This plate is the table of a desktop laser marker and also carries the column of its lifting head.

- Datum: middle of the base's front edge; y to the rear.
- Work: up to 5 kg. Focus holds within ±2.4 mm.
- Tub below: 230 × 268 mm outside, 1.5 mm wall, rear corners cut off from y 217.5 to a 76 mm back. It must carry no load.
- Supports, 2 mm below the tub's rim: M3 studs at (35, 10.5), (66.5, 10.5), (81.5, 150), (±21.5, 262); a plain rest at (-82, 9).
- Column: M5 threads at x ±30, y 241 and 259; 2.7 N·m forward. A sliding harness passes below it at x 18.5, fixed wires near x -30.
- Fence: M3 screws at x -21 and 53.5, y 147; its rear edge reaches y 166.
- Earth wire: M3 screw from below at (81.5, 162), on a serrated washer that bites through the anodising.
- Smoke duct's mouth below: x -37.5 to 57.5, y 115 to 179. Smoke needs a way in that no work covers.
- Yearly need: 1,000.

Table, column base and smoke inlet meet in one piece, so I mill it from 5 mm 6061-T6 and anodise it. As a plain strip on its end posts it sags 49 × 251³ / (48 × 69,000 × 2,400) = 0.10 mm under 5 kg, little beside the focus depth.

The lower 2.5 mm is stepped in and drops inside the tub with 0.8 mm of play. The upper half covers the tub's wall but stays 0.5 mm above it, so the posts take the load.

Six slots of 29 × 3 mm lie behind y 166, clear of the fence. Together they keep 510 mm² open whatever work lies against the fence. Twenty M3 holes in five rows hold the fence and let it be moved forward. Those left uncovered draw smoke too, since all lie over the duct's mouth.

Under the column, a 48 × 12 mm opening has its lower edge rounded to 3 mm, because the harness slides over it. A slot that runs into its left end passes the fixed wires. The column's moment pulls on the rear bolts with at most 2.7 / 0.018 = 150 N together.

The model, in build123d:

```python
"""Work plate."""

from build123d import *

UP = (0, 0, 1)
DOWN = (0, 0, -1)
REAR = (0, 1, 0)
RIGHT = (1, 0, 0)
HIGH = (Align.CENTER, Align.CENTER, Align.MAX)
SIDES = (1, -1)
CLEAR = {1.6: 1.8, 2: 2.4, 2.5: 2.9, 3: 3.4, 4: 4.5, 5: 5.5}  # ISO 273 medium
BASE_W, BASE_D, BASE_SHOULDER = 230, 268, 217.5  # the sides run straight to the shoulder, then in to the column
BASE_R, BASE_REAR_R = 17, 15
SHELL_T = 1.5
PLATE_REBATE = 2.5
PLATE_PLAY = 0.8
PLATE_T = 5
PLATE_INSET = 0.5
PLATE_EDGE_R = 1.5
CLUSTER_XS, CLUSTER_YS = (-33.5, -21, 41, 53.5), (117, 127, 137, 147, 157)  # fence holes; smoke goes in through those that lie open
INTAKE_YS, INTAKE_SLOT, INTAKE_PITCH, INTAKE_N = (168.5, 174), (29, 3), 32, 3  # the main way in, behind the fence, where no work covers it
POSTS = [(35, 10.5), (66.5, 10.5), (81.5, 150), (21.5, 262), (-21.5, 262)]
PLATE_EARTH = (81.5, 162)
FILTER_X = 10
COL_Y = 250
COL_W = 76
COL_BOLTS = [(a * 30, b * 9) for a in SIDES for b in SIDES]
CABLE_WELL, WELL_EDGE_R = (48, 12, 5.5), 3  # the harness has its slack in the base
WIRE_SLOT = (20, 6)
WIRE_SLOT_X = -26


def place(point, way=UP, across=None):
    """A place whose z points along way."""
    return Plane(origin=point, x_dir=across or (REAR if abs(way[0]) == 1 else RIGHT), z_dir=way).location


def level(points, z, about=(0, 0)):
    return [(about[0] + x, about[1] + y, z) for x, y in points]


def drill(points, face, d, depth):
    """Holes at points on a face that looks along face."""
    with Locations(*[place(p, face) for p in points]):
        Cylinder(d / 2, depth, align=HIGH, mode=Mode.SUBTRACT)


def base_outline(inset=0):
    half = [(BASE_W / 2, 0), (BASE_W / 2, BASE_SHOULDER), (COL_W / 2, BASE_D)]
    with BuildSketch() as outline:
        Polygon(*half, *[(-x, y) for x, y in reversed(half)], align=None)
        fillet(outline.vertices().filter_by_position(Axis.Y, 0, BASE_SHOULDER), BASE_R)
        fillet(outline.vertices().group_by(Axis.Y)[-1], BASE_REAR_R)
        if inset:
            offset(amount=-inset)
    return outline.sketch


INTAKES = [(FILTER_X + (k - (INTAKE_N - 1) / 2) * INTAKE_PITCH, y) for y in INTAKE_YS for k in range(INTAKE_N)]

with BuildPart() as plate:
    extrude(base_outline(SHELL_T + PLATE_PLAY), PLATE_REBATE)
    extrude(Plane.XY.offset(PLATE_REBATE) * base_outline(PLATE_INSET), PLATE_T - PLATE_REBATE)
    fillet(plate.edges().group_by(Axis.Z)[-1], PLATE_EDGE_R)
    with BuildSketch():  # under the column
        with Locations((0, COL_Y)):
            RectangleRounded(*CABLE_WELL)
    extrude(amount=PLATE_T, mode=Mode.SUBTRACT)
    fillet(plate.faces().sort_by(Axis.Z)[0].inner_wires()[0].edges(), WELL_EDGE_R)  # the harness slides over this edge
    with BuildSketch():
        with Locations((WIRE_SLOT_X, COL_Y)):
            SlotOverall(*WIRE_SLOT)
        with Locations(*INTAKES):
            SlotOverall(*INTAKE_SLOT)
    extrude(amount=PLATE_T, mode=Mode.SUBTRACT)
    drill(level([(x, y) for x in CLUSTER_XS for y in CLUSTER_YS] + POSTS + [PLATE_EARTH], 0), DOWN, 3, PLATE_T)
    drill(level(COL_BOLTS, 0, (0, COL_Y)), DOWN, CLEAR[5], PLATE_T)

result = plate.part
```
